In each of a robot arm's six joints, loose wires come out of a hollow shaft through a slot in a circuit board. They must be anchored there, so that they twist inside the shaft and do not pull on their plugs.

- Datum: the board's top face and the shaft's axis, z upward.
- The wires are tied on the axis, 40 mm above the board. In two joints a second bundle is tied on the far side, 16 mm up.
- The board is 1.6 mm thick and has two 3.2 mm holes at x = −7.5, y = ±10, for 2.9 × 9.5 tapping screws from below.
- Keep x above −2 mm free: wires and a plug pass there.
- Height available: 60 mm.
- A technician may tug with 20 N at the tie.
- It must not conduct. Up to about 80 °C beside the board.
- 2400 a year.

At 2400 a year, a small insulating part with screw bosses is a moulding. PA6 is tough and takes tapping screws well.

The shape is a post on a foot. The post is 45 mm high, so a tie at 40 mm has 5 mm of plastic above it. That alone would not secure it: on a smooth post that narrows upward only friction holds the tie, and an upward tug on the wires can draw it off. So the post has a groove across its back for a 2.5 mm tie, 3 mm high and 1 mm deep, centred 40 mm up; a slide in the mould forms it. The post is still 2.2 mm thick there, and an upward tug of 20 N on the shaft's axis, 4.1 mm away, bends it with 20 × 4.1/(7.2 × 2.2²/6) = 14 MPa. Its front face is 2.6 mm from the shaft's axis, close beside the wires.

A 20 N tug bends the post at the foot: 20 × 37.5/(8 × 4²/6) = 35 MPa for the plain 4 × 8 mm section, too near what moist nylon stands. A rib behind it, 5 mm deep at the foot and running out at 35 mm, cuts that to about half.

The foot is 10 × 28 mm and 2.5 mm thick. Two bosses, 8 mm high, give the screws their full length after the board. The post tapers by 0.6° and the foot by 1° to leave the mould.

The part in CadQuery (millimetres):

```python
"""Cable bracket. Stands on the drive board; the wires that twist in the hollow shaft are tied to its post."""

import cadquery as cq

DRAFT = 1


class BRACKET:
    x = -7.5
    y = 10
    w = 10
    foot = 2.5
    boss = 8
    post_x = -2.6
    post_w = 8
    post_t = 4
    h = 45
    rib = 2
    rib_l = 5
    tie = 40
    groove = 3
    groove_in = 1.4


b = BRACKET
post_mid = b.post_x - b.post_t / 2

foot = cq.Sketch().rect(b.w, 2 * b.y + 8).vertices().fillet(3)
bracket = cq.Workplane("XY").placeSketch(foot.moved(cq.Location((b.x + 0.5, 0, 0)))).extrude(b.foot, taper=DRAFT)

post = cq.Sketch().rect(b.post_t, b.post_w).vertices().fillet(0.8)
bracket = bracket.union(
    cq.Workplane("XY").placeSketch(post.moved(cq.Location((post_mid, 0, 0)))).extrude(b.h, taper=0.6)
)

rib_bottom = b.post_t / 2 + b.rib_l
rib_top = b.post_t / 2 + 0.2
rib = (
    cq.Workplane("XY")
    .moveTo(post_mid - rib_bottom / 2, 0)
    .rect(rib_bottom, b.rib + 0.5)
    .workplane(offset=b.h - 10)
    .moveTo(post_mid - rib_top / 2, 0)
    .rect(rib_top, b.rib - 0.5)
    .loft()
)
bracket = bracket.union(rib)

# the tie's groove, formed by a slide: 1 deep, as the post has tapered by 0.4 here
bracket = bracket.cut(
    cq.Workplane("XY").box(2 * b.groove_in, b.post_w, b.groove).translate((b.post_x - b.post_t, 0, b.tie))
)

for y in (b.y, -b.y):
    at = cq.Vector(b.x, y, 0)
    bracket = bracket.union(cq.Workplane(obj=cq.Solid.makeCone(3.2, 3, b.boss, at)))
    bracket = bracket.cut(cq.Workplane(obj=cq.Solid.makeCone(1.2, 1.1, b.boss, at)))

result = bracket
```
